This drum winds the load cord of a body-worn clutch. Heights are from the back of the base.
- Shaft: 9.0 mm, with a shoulder at 4.1 mm.
- Cord: 1.5 mm, 355 N, working at 18 mm radius and 11.3 mm height. It is knotted to the drum, and the knot must be spared the full pull.
- Below: a cup, 46.2 mm bore, rim at 9.1 mm. A 3 mm wide return strip, its top at 6.2 mm, hooks to the drum's hub.
- Stops fill 34 degrees of the cup from 18.3 mm radius outward, up to the rim. The fixed stop meets the cup's wall in a 1.6 mm round. The drum must turn 312 degrees between them.
- Above: two timing arms of 1.2 mm sheet, 19.2 mm bore, must turn for setting, then be clamped by a ratchet at 15.9 mm. Six M2 x 8 screws on 7.5 mm radius hold the ratchet.
- Stay within 27 mm radius. Light; 24 a year.

The knot decides the groove. The cord lies on its own dead turn, whose grip spares the knot, so the groove's floor is at 15.75 mm for a working radius of 18. A 1.7 mm hole leads to a recess inside, where the knot sits.

The lower flange clears the cup's rim by 0.3 mm; the upper reaches 26 mm. A dog 14 degrees wide hangs from the lower flange, which with 34 degrees of stops leaves the 312 degrees. Its outer corners are rounded to 1.6 mm: a sharp corner, at 22.7 mm radius, would meet the round at the cup's wall before the dog's face meets the stop, and miss the 312 by about 1.5 degrees. The dog begins at 6.5 mm, just above the return strip, whose tab enters a slot in the hub.

On top, a 19 mm boss ends 0.3 mm short of the ratchet, so the arms are clamped even if their sheet is thin. Six M2 screws carry 6.4 N m: 142 N each, about 80 MPa in the core.

The part is turned in 7075 in two chuckings and pressed on its shaft. Milling adds the dog, recess and slot, and ten 4.5 mm holes lighten the web. It is tumbled so that no rim cuts the cord. Tumbling chips do not reach the floor of a groove 1.85 mm wide, so the edges of the knot's hole are rounded by drawing abrasive cord through it.

The model, in FreeCAD:

```python
"""Pulley."""

import math
import FreeCAD as App
import Part
from FreeCAD import Vector

THREADS = {2: (0.4, 1.6, 2.2), 2.5: (0.45, 2.05, 2.7), 3: (0.5, 2.5, 3.2), 4: (0.7, 3.3, 4.2), 5: (0.8, 4.2, 5.3)}
PRESS = 0.03
LEAD_IN = 0.3
CORD_D = 1.5
FLANGE_D, CORD_R, PULLEY_WALL, ROTOR_SEAT_D = 52, 18, 0.9, 9
HUB_Z, LIP_Z, GROOVE_Z, WEB_Z, ARM_Z = 4.1, 9.4, 10.35, 12.2, 13.5
ARM_T = 1.2
RATCHET_Z = ARM_Z + 2 * ARM_T
HUB_D = 19
SCREW_CIRCLE_R = 7.5
ROTOR_SCREWS = 6
ROTOR_THREAD = 6
CLAMP_GAP = 0.3
WEB_HOLES = (10, 12.2, 4.5)  # count, radius, diameter
KNOT_ANGLE = 36
KNOT_HOLE = 1.7
CUP_D = 48
HOOK_ANGLE = 210
HOOK_SLOT = 2
HOOK_L = 1.8
DOG_R, DOG_Z, DOG_ANGLE, DOG_SPAN = (18.8, 22.7), 6.5, 96, 14
DOG_CORNER = 1.6  # as the round where the fixed stop meets the cup's wall

Z_AXIS = Vector(0, 0, 1)


def polar(r, angle, z=0):
    return Vector(r * math.cos(math.radians(angle)), r * math.sin(math.radians(angle)), z)


def tan(angle):
    return math.tan(math.radians(angle))


def sector(radii, start, end, z):
    """A face between two radii and two angles."""
    (inner, outer), middle = radii, (start + end) / 2
    a, b = polar(inner, start, z), polar(outer, start, z)
    c, d = polar(outer, end, z), polar(inner, end, z)
    return Part.Face(Part.Wire([
        Part.makeLine(a, b),
        Part.Arc(b, polar(outer, middle, z), c).toShape(),
        Part.makeLine(c, d),
        Part.Arc(d, polar(inner, middle, z), a).toShape(),
    ]))


def turned(profile):
    """A solid of revolution about z from its corners (radius, z)."""
    points = [Vector(r, 0, z) for r, z in profile]
    face = Part.Face(Part.makePolygon(points + points[:1]))
    return face.revolve(Vector(0, 0, 0), Z_AXIS, 360)


def blind_thread(d, depth):
    """A tapped hole down from z = 0, drilled three pitches deeper."""
    pitch, drill, _ = THREADS[d]
    floor = depth + 3 * pitch
    return turned([(0, 0), (d / 2, 0), (d / 2, -depth), (drill / 2, -depth), (drill / 2, -floor), (0, -floor - drill / 2 / tan(59))])


GROOVE_R = CORD_R - 1.5 * CORD_D  # the working cord rides on one dead turn, which spares the knot
CORD_Z = (GROOVE_Z + WEB_Z) / 2
BOSS_TOP = RATCHET_Z - CLAMP_GAP
ROTOR_HOLES = [polar(SCREW_CIRCLE_R, 360 * k / ROTOR_SCREWS, BOSS_TOP) for k in range(ROTOR_SCREWS)]


def pulley_profile():
    """The outside, from the hub's end to the boss for the timing arms."""
    hub, lip, rim = HUB_D / 2, CUP_D / 2, FLANGE_D / 2
    hollow = GROOVE_R - PULLEY_WALL
    return [(hub - LEAD_IN, HUB_Z), (hub, HUB_Z + LEAD_IN), (hub, WEB_Z), (hollow, WEB_Z), (hollow, LIP_Z),
            (lip, LIP_Z), (lip, GROOVE_Z), (GROOVE_R, GROOVE_Z), (GROOVE_R, WEB_Z), (rim, WEB_Z), (rim, ARM_Z - LEAD_IN), (rim - LEAD_IN, ARM_Z),
            (hub, ARM_Z), (hub, BOSS_TOP - LEAD_IN), (hub - LEAD_IN, BOSS_TOP)]


def make_dog():
    """The dog, with its outer corners rounded so that its face meets the stop first."""
    height = LIP_Z - DOG_Z
    sharp = sector(DOG_R, DOG_ANGLE, DOG_ANGLE + DOG_SPAN, DOG_Z).extrude(Vector(0, 0, height))
    corners = [e for e in sharp.Edges
               if e.BoundBox.ZLength > height / 2
               and abs(math.hypot(e.CenterOfMass.x, e.CenterOfMass.y) - DOG_R[1]) < 0.01]
    return sharp.makeFillet(DOG_CORNER, corners)


def hook_slot():
    """The slot across the hub's wall, open at the hub's end."""
    near, far, half = HUB_D / 2 - HOOK_L, HUB_D / 2 + HOOK_L, HOOK_SLOT / 2
    a, b = Vector(near, -half, HUB_Z), Vector(far, -half, HUB_Z)
    c, d = Vector(far, half, HUB_Z), Vector(near, half, HUB_Z)
    face = Part.Face(Part.Wire([
        Part.makeLine(a, b),
        Part.Arc(b, Vector(far + half, 0, HUB_Z), c).toShape(),
        Part.makeLine(c, d),
        Part.Arc(d, Vector(near - half, 0, HUB_Z), a).toShape(),
    ]))
    slot = face.extrude(Vector(0, 0, DOG_Z - HUB_Z))
    return slot.rotated(Vector(0, 0, 0), Z_AXIS, HOOK_ANGLE)


count, radius, d = WEB_HOLES
bore = (ROTOR_SEAT_D - PRESS) / 2
pulley = turned([(bore, HUB_Z + LEAD_IN), (bore + LEAD_IN, HUB_Z), *pulley_profile(), (bore, BOSS_TOP)])
pulley = pulley.fuse(make_dog())

cuts = [Part.makeCylinder(d / 2, BOSS_TOP - HUB_Z, polar(radius, (180 + 360 * k) / count, HUB_Z)) for k in range(count)]
cuts += [blind_thread(2, ROTOR_THREAD).translated(at) for at in ROTOR_HOLES]
cuts.append(hook_slot())
knot_hole = Part.makeCylinder(KNOT_HOLE / 2, 2 * PULLEY_WALL, Vector(GROOVE_R, 0, CORD_Z), Vector(-1, 0, 0))
cuts.append(knot_hole.rotated(Vector(0, 0, 0), Z_AXIS, KNOT_ANGLE))

result = pulley.cut(cuts).removeSplitter()
Part.show(result)
```
